- 12,000 a year, for the back of a humanoid robot's head.
- Datum: nod axis at the head's middle, x forward, z up.
- It closes against the face shell at x = 13. There the head is up to 134 mm wide and its crown is at z = 177.
- Carrier wall: rear face at x = −48, with two M3 threads at y = ±17, z = 112.
- Two cameras, 16 mm square, stand on that wall on the middle line at z = 96 and 118. They reach x = −62 and look out backward through the shell.
- The soft neck piece ends on a plane through x = 103, z = −37 that rises 33 degrees toward the back.
- This shell comes off first for service, with a hex key from behind.
- Indoor use, knocks from people and shelves.

The rear cameras look through the shell, so it must be clear enough for them and tough. I mould it in tinted polycarbonate with a 2.2 mm wall.

Service comes from behind, so the screws do too. Each sits at the bottom of a well that runs in from the skin to the carrier's wall. The well is Ø6.5 at its floor, enough for the 5.5 mm head of an M3 screw, and widens outward for draft. Round it stands a tube of about 2 mm wall. Its floor is 2.2 mm thick with a Ø3.4 hole, and the screw clamps that floor straight against the carrier. The skin itself is never bent by the screw.

At y = ±17 the tubes pass the 16 mm cameras with more than 3 mm to spare. The skin stands 4 to 6 mm behind the lenses.

The front edge is flat at x = 13, at the head's widest place, so the half shell draws straight backward. Its lower edge follows the neck's slanted plane.

The part in CadQuery (millimetres):

```python
"""Rear head shell."""

import math
import cadquery as cq

NECK_X = 7
NOD_Z = 579
DRAFT = 1.5
SHELL = 2.2
CLEARANCE = 3.4
# height, half width, back, front, n, mid
HEAD_ROWS = [(-42, 46, -56, 95, 2.3, 13), (-16, 56, -60, 105, 2.3, 13), (25, 64, -66, 114, 2.2, 13), (75, 67, -70, 120, 2.2, 13), (107, 66, -70, 119, 2.2, 13),
             (129, 63, -68, 113, 2.2, 13), (150, 53, -59, 99, 2.2, 13), (164, 39, -38, 81, 2.1, 13), (173, 23, -14, 58, 2.0, 13), (177, 7, 5, 30, 2.0, 13)]
JAWLINE = (110, 542)
JAW_SLANT = 33
HEAD_WALL = -48
HEAD_SCREWS = [(-17, 112), (17, 112)]


def tan(angle):
    return math.tan(math.radians(angle))


def post(y, z, d, x0, x1, draft=DRAFT):
    """A round boss along X that is d across at x1 and widens toward x0."""
    return cq.Solid.makeCone(d / 2 + (x1 - x0) * tan(draft), d / 2, x1 - x0, cq.Vector(x0, y, z), cq.Vector(1, 0, 0))


def section(z, half, back, n, mid, slope):
    """The outline at height z of what lies behind mid. n: 2 an ellipse, 3 full, 6 nearly square. It leans in from mid by slope, the draft."""
    high = back - mid
    lean = min(slope * abs(high), 0.6 * half)
    fine = []
    for k in range(401):
        t = k * math.pi / 400
        rise = abs(math.sin(t)) ** (2 / n) if 0 < k < 400 else 0
        across = math.copysign(abs(math.cos(t)) ** (2 / n), math.cos(t))
        fine.append(cq.Vector(mid + high * rise, -(half - lean * rise) * across))

    # points at even steps along the curve
    run = [0]
    for a, b in zip(fine, fine[1:]):
        run.append(run[-1] + (b - a).Length)
    points = [fine[0]]
    for k in range(1, 12):
        s = run[-1] * k / 12
        i = sum(r <= s for r in run) - 1
        points.append(fine[i] + (fine[i + 1] - fine[i]) * ((s - run[i]) / (run[i + 1] - run[i])))
    points.append(fine[-1])

    ways = [cq.Vector(way * high, lean).normalized() * (run[-1] / 12) for way in (1, -1)]
    return (
        cq.Workplane("XY", origin=(0, 0, z))
        .spline(points, tangents=ways, parameters=list(range(13)), scale=False)
        .close()
        .val()
    )


def even(rows):
    """Rows at even steps, on curves that pass through the given ones and never overshoot them: a loft through uneven sections bulges."""
    steps = [math.hypot(b[0] - a[0], max(abs(v - u) for u, v in zip(a[1:4], b[1:4]))) for a, b in zip(rows, rows[1:])]
    rates = [[(v - u) / h for u, v in zip(a, b)] for a, b, h in zip(rows, rows[1:], steps)]
    slopes = [rates[0], *([2 * p * q / (p + q) if p * q > 0 else 0 for p, q in zip(a, b)] for a, b in zip(rates, rates[1:])), rates[-1]]
    out, count = [], min(max(round(sum(steps) / 15), 20), 40)
    for i in range(count):
        s, k = i * sum(steps) / (count - 1), 0
        while k < len(steps) - 1 and s > steps[k]:
            s, k = s - steps[k], k + 1
        t, h = s / steps[k], steps[k]
        out.append(tuple(
            (1 + 2 * t) * (1 - t) ** 2 * a + t * (1 - t) ** 2 * h * p + t * t * (3 - 2 * t) * b + t * t * (t - 1) * h * q
            for a, b, p, q in zip(rows[k], rows[k + 1], slopes[k], slopes[k + 1])
        ))
    return out


def inset(rows, wall, past=1):
    """Rows of the room inside a wall, which runs past both ends."""
    out, last = [], len(rows) - 1
    for k, (z, half, back, front, n, mid) in enumerate(rows):
        a, b = rows[max(k - 1, 0)], rows[min(k + 1, last)]
        inward = [wall * math.hypot(1, (b[i] - a[i]) / (b[0] - a[0])) for i in (1, 2, 3)]
        z += past * ((k == last) - (k == 0))
        out.append((z, half - inward[0], back + inward[1], front - inward[2], n, mid))
    return out


def outer_form():
    rows, wires = even(HEAD_ROWS), []
    for k, (z, half, back, front, n, mid) in enumerate(rows):
        a, b = rows[max(k - 1, 0)], rows[min(k + 1, len(rows) - 1)]
        steep = min(math.hypot(1, (b[1] - a[1]) / (b[0] - a[0])), 4)
        wires.append(section(z, half, back, n, mid, tan(DRAFT) * steep))
    return cq.Workplane(obj=cq.Solid.makeLoft(wires))


def hollow_form():
    """The room inside, which reaches 1 past mid."""
    inner = even(inset(HEAD_ROWS[:-2], SHELL))[:-1:2] + [(z - SHELL, *rest) for z, *rest in HEAD_ROWS[-2:]]
    wires = [section(z, half, back, n, mid + 1, tan(DRAFT)) for z, half, back, front, n, mid in even(inner)]
    return cq.Workplane(obj=cq.Solid.makeLoft(wires))


# all that lies under the jaw, whose plane faces up and forward
slant = math.radians(JAW_SLANT)
under = (
    cq.Workplane(cq.Plane(
        origin=(JAWLINE[0] - NECK_X, 0, JAWLINE[1] - NOD_Z),
        xDir=(0, 1, 0),
        normal=(-math.sin(slant), 0, -math.cos(slant)),
    ))
    .rect(1200, 1200)
    .extrude(600)
)

outer = outer_form().cut(under)
hollow = hollow_form()
for y, z in HEAD_SCREWS:
    outer = outer.cut(cq.Workplane(obj=post(y, z, 6.5, -90, HEAD_WALL - SHELL)))  # wells for its two screws
    hollow = hollow.cut(cq.Workplane(obj=post(y, z, 10.5, -140, HEAD_WALL, 1)))

screw_holes = (
    cq.Workplane("YZ", origin=(HEAD_WALL + 1, 0, 0))
    .pushPoints(HEAD_SCREWS)
    .circle(CLEARANCE / 2)
    .extrude(-12)
)

result = outer.cut(hollow).cut(screw_holes)
```
